A 305 g lithium pack sits in a sealed housing, and a cushion at its top and another at its foot must stop it from rattling and soften a parcel drop, taken as 50 g or 150 N; that makes 40,000 a year. Top and underside of the pack each have a flat 21 mm wide and 70 mm long between edges rounded to 9.5 mm, and face a flat plastic wall 2 mm away. On the lower wall stands a plastic boss 6.4 mm across and 1.6 mm high, 16 mm to one side of the pack's middle, under its rounded edge. Leads 2 mm thick leave the top 29 mm from its middle along the length, and the inside stays dry but can get warm in the sun.

The pack's height varies a little, and the pad has to stay tight through that. A foam pad 3 mm thick in a gap of 2 mm is squeezed by a third, so it still presses when the pack is a few tenths short.

It is 22 mm wide, 0.5 mm past the flat of the pack on each side, because foam farther out over the rounded edges would carry less and less. It is 50 mm long, which ends 3 mm short of the leads. The same pad then serves top and foot, and nobody can mix them up.

In the drop, 150 N on 1,100 mm² is 0.14 MPa. That will press soft foam nearly flat, so the grade has to be chosen in a drop test. The pack's rounded edge clears the boss below it by only 0.7 mm, so the foot's pad must stay more than 1.3 mm thick throughout the drop, or the pack strikes the boss.

Die-cutting from sheet suits a plain rectangle. The corners have a 3 mm radius so that they don't lift.

The part in build123d (millimetres):

```python
"""Battery pad. Drawn at its free thickness."""

from build123d import *

DRAFT = 0.6
PAD_X = 22
PAD_Y = 50
PAD_T = 3


def drafted(sketch, length, draft):
    """A sketch on the XY plane, extruded up with draft on all its sides."""
    solid = Solid.extrude(sketch.face(), (0, 0, length))
    return solid.draft([face for face in solid.faces() if abs(face.normal_at().Z) < 0.5], Plane.XY, draft) if draft else solid


def block(on, w, h, length, r=0, draft=DRAFT, mode=Mode.ADD):
    """A rib, pad or pocket, w by h on a plane or on each of a list, that narrows along the plane's normal."""
    with BuildSketch() as base:
        RectangleRounded(w, h, r) if r else Rectangle(w, h)
    solid = drafted(base.sketch, length, draft)
    add([plane.location * solid for plane in (on if isinstance(on, list) else [on])], mode=mode)


with BuildPart() as pad:
    block(Plane.XY, PAD_X, PAD_Y, PAD_T, 3, 0)

result = pad.part
```
